- Root end of a drone's folding arm. Datum: middle of the hinge face; x along the arm, y toward the hinge pin, z along the pin.
- Pin: 10 mm at (0, 38), in two flanged bushes, 12 mm outside, flanges 1 mm thick. The body's fork is 38.2 mm high inside.
- Latch: a 16 mm half-round shaft at (-4, -37) pulls the arm shut with 1.3 kN. It works in a slot 30 mm high and 22 mm deep behind the face.
- Two stop screws meet the arm at y = 0, z = ±22.
- Arm tube: carbon, 50 mm outside, from x = 8. A 16 mm cable sleeve runs through and bends when the arm folds.
- Fold: 120°. There this part stops against the outer edge of the fork's floor, at (-13, 50), and an 8 mm wide sprung key drops 9 mm into it beside the pin.
- Load: 520 N upward at x = 710 mm, so 370 N m here. The pin leans 13° about x, so on the front arms 370 x sin 13° = 83 N m push toward folding.
- Outdoors. The same part must serve all four corners. 800 a year.

370 N m tips the arm about one stop screw, only 22 mm from mid-height, so eye and hook together pull with up to 370 / 0.022 = 16.8 kN. That is why pin eye, hook and tube seat are one piece of 7075-T6. Cone and seat are turned; eye and hook are then milled from both sides.

The knuckle is 36 mm high: with two 1 mm flanges it has 0.2 mm of play in the fork. It leaves 6 mm of metal round the bushes. A flute in one cheek takes the locking key at 120°, and leaves 3.3 mm beside one bush.

The hooked tongue is 26 mm high and reaches 21 mm behind the face. Its outer flank is an arc of 74.5 mm about the pin, so it swings out of its slot without catching. Between them a flat face meets the stop screws.

The hook takes half the pull, 8.5 kN, and on a front arm 83 / 0.075 = 1.1 kN more, to keep the arm from folding. Its neck over the latch shaft is 10 mm thick, and these 9.6 kN act 13 mm from the neck's middle: 124,800 / (26 x 10² / 6) + 9,600 / (26 x 10) = 325 MPa, which the curve raises to about 426 MPa at its inside. 7075-T6 yields at about 500 MPa, and a neck of 8 mm would reach about 580 MPa. The tongue's inner flank is at y = -19, 3.5 mm from the slot's wall at y = -15.5. Where it meets the face, the corner has a radius of 3 mm: one of 4.5 mm would touch the slot's edge near its rounded corners.

The tube is glued in over 78 mm. About the middle of that seat 520 N x 663 mm = 345 N m presses on its ends with 6 x 345,000 / (50 x 78²) = 6.8 MPa, and two rivets back up the glue. The cone thins to 2.5 mm at its mouth, which softens the step in stiffness. The 32 mm cable mouth has a 2 mm radius to spare the sleeve.

CAD program (build123d, mm):

```python
"""Arm socket."""

import math
from build123d import *

FOLD_RANGE = 120
RIVET_HOLE = 4.1
LEAD_IN, DOWEL_PRESS = 0.5, 0.02  # holes for dowels and hinge bushes are reamed that much under
HINGE_H = 60
PIN_Y = 38
EAR_R = 12
LATCH_X = -4
LATCH_Y = -37
LATCH_D = 16
KNUCKLE_H, KNUCKLE_SLOT = 36, (-13, 20, 38.2)  # the slot's floor, inner wall and height
TONGUE_H = 26
SLOT_R = 4.5
TONGUE_TIP, TONGUE_INNER, TONGUE_R = -21, -19, 74.5  # the outer flank is an arc about the hinge pin; the inner one leaves the neck 10 mm
TONGUE_FILLET = 3  # at the foot of the inner flank, clear of the slot's edge
SOCKET_MOUTH = 2
LOCK_KEY, LOCK_NOSE, LOCK_PLAY = (18, 8, 10), 13.5, 0.2  # locks the folded arm; the middle of its nose from the pin
LOCK_TRAVEL = 9
BUSH_OD = 12
SOCKET_PROFILE = [(8, 54), (24, 38), (56, 29.5), (86, 27.5)]  # along the arm, radius
SOCKET_SEAT, SOCKET_BORE, SOCKET_RIVET_X = 8, 32, 43
SOCKET_FACE, SOCKET_EDGE_Y = (-18, 17), -40  # the face that bears on the stop screws
TUBE_D = 50
TUBE_PLAY = 0.1
Z = Vector(0, 0, 1)
STANDING = (Align.CENTER, Align.CENTER, Align.MIN)


def polar(radius, angle):
    return radius * math.cos(math.radians(angle)), radius * math.sin(math.radians(angle))


LOCK_FLUTE = tuple(Vector(0, PIN_Y) + Vector(polar(LOCK_NOSE, 180 - FOLD_RANGE)))[:2]


def drill(places, way, diameter, depth):
    """Holes from each place along way, in the part being built."""
    with Locations(*[Plane(place, z_dir=way) for place in places]):
        Cylinder(diameter / 2, depth, align=STANDING, mode=Mode.SUBTRACT)


def outline(corners):
    """A polygon whose corners are (x, y), or (x, y, radius) where they are rounded."""
    if sum(a[0] * b[1] - b[0] * a[1] for a, b in zip(corners, [*corners[1:], corners[0]])) < 0:
        corners = corners[::-1]
    with BuildSketch() as sketch:
        Polygon(*[corner[:2] for corner in corners], align=None)
        for corner in corners:
            if len(corner) > 2:
                fillet(sketch.vertices().sort_by_distance((*corner[:2], 0))[0], corner[2])
    return sketch.sketch


def socket_plan():
    """Knuckle, face and hooked tongue. The flank behind the knuckle meets the body's fork when the arm is folded."""
    stop = Vector(KNUCKLE_SLOT[0], EAR_R)
    normal = math.degrees(math.atan2(stop.Y, stop.X) + math.acos(EAR_R / stop.length)) - FOLD_RANGE
    touch = Vector(0, PIN_Y) + Vector(polar(EAR_R, normal))
    far = touch + Vector(polar(60, normal - 90))
    end = SOCKET_PROFILE[-1][0] + 1
    with BuildSketch() as plan:
        add(outline([(0, SOCKET_EDGE_Y), (end, SOCKET_EDGE_Y), (end, far.Y + 6), (far.X - 6 / math.tan(math.radians(90 - normal)), far.Y + 6), (touch.X, touch.Y),
                     (7, PIN_Y), (0, SOCKET_FACE[1] - 1)]))
        with Locations((0, PIN_Y)):
            Circle(EAR_R)
        with BuildSketch():
            with Locations((0, PIN_Y)):
                Circle(TONGUE_R)
            with Locations((TONGUE_TIP, TONGUE_INNER)):
                Rectangle(-TONGUE_TIP, LATCH_D + 2, align=(Align.MIN, Align.MAX), mode=Mode.INTERSECT)
        with Locations((LATCH_X, LATCH_Y)):
            Circle(LATCH_D / 2, mode=Mode.SUBTRACT)
            Rectangle(LATCH_D / 2, LATCH_D, align=(Align.MIN, Align.MAX), mode=Mode.SUBTRACT)
        for corner, radius in (((0, TONGUE_INNER, 0), TONGUE_FILLET), ((3, PIN_Y - EAR_R, 0), SLOT_R)):
            fillet(plan.vertices().sort_by_distance(corner)[0], radius)
        fillet(plan.vertices().sort_by_distance((TONGUE_TIP, TONGUE_INNER, 0))[0], 2)
    return plan.sketch


def socket_steps():
    """Height and outline of the steps that clear the ears of the body's hinge."""
    low, high = SOCKET_FACE
    return [(TONGUE_H / 2, outline([(-30, low + 6), (0, low + 6), (0, low), (12, low - 12, SLOT_R + 2), (12, -70), (-30, -70)])),
            (KNUCKLE_H / 2, outline([(-30, high - 6), (0, high - 6), (0, high), (13.5, high + 13.5, SLOT_R + 2), (70, high + 13.5), (70, 70), (-30, 70)]))]


def socket_blank():
    """Half section (x, radius) of the turned blank."""
    end, radius = SOCKET_PROFILE[-1]
    bore = (TUBE_D + TUBE_PLAY) / 2
    return [(TONGUE_TIP, SOCKET_BORE / 2), (TONGUE_TIP, SOCKET_PROFILE[0][1]), *SOCKET_PROFILE[:-1], (end - LEAD_IN, radius), (end, radius - LEAD_IN),
            (end, bore + LEAD_IN), (end - LEAD_IN, bore), (SOCKET_SEAT, bore), (SOCKET_SEAT, SOCKET_BORE / 2)]


with BuildPart() as socket:
    revolve(outline(socket_blank()), Axis.X)
    extrude(socket_plan(), HINGE_H / 2, both=True, mode=Mode.INTERSECT)
    for height, step in socket_steps():
        for side in (-1, 1):
            extrude(Pos(0, 0, side * height) * step, side * HINGE_H, mode=Mode.SUBTRACT)
    drill([(0, PIN_Y, -HINGE_H / 2)], Z, BUSH_OD - DOWEL_PRESS, HINGE_H)
    drill([(SOCKET_RIVET_X, 0, -HINGE_H / 2)], Z, RIVET_HOLE, HINGE_H)
    drill([(*LOCK_FLUTE, -KNUCKLE_H / 2)], Z, LOCK_KEY[1] + 2 * LOCK_PLAY, LOCK_TRAVEL)
    with BuildSketch():  # rounded mouth
        Rectangle(2 * SOCKET_MOUTH, SOCKET_BORE / 2 + SOCKET_MOUTH, align=(Align.CENTER, Align.MIN))
        with Locations((SOCKET_MOUTH, SOCKET_BORE / 2 + SOCKET_MOUTH)):
            Circle(SOCKET_MOUTH, mode=Mode.SUBTRACT)
    revolve(axis=Axis.X, mode=Mode.SUBTRACT)

result = socket.part
```
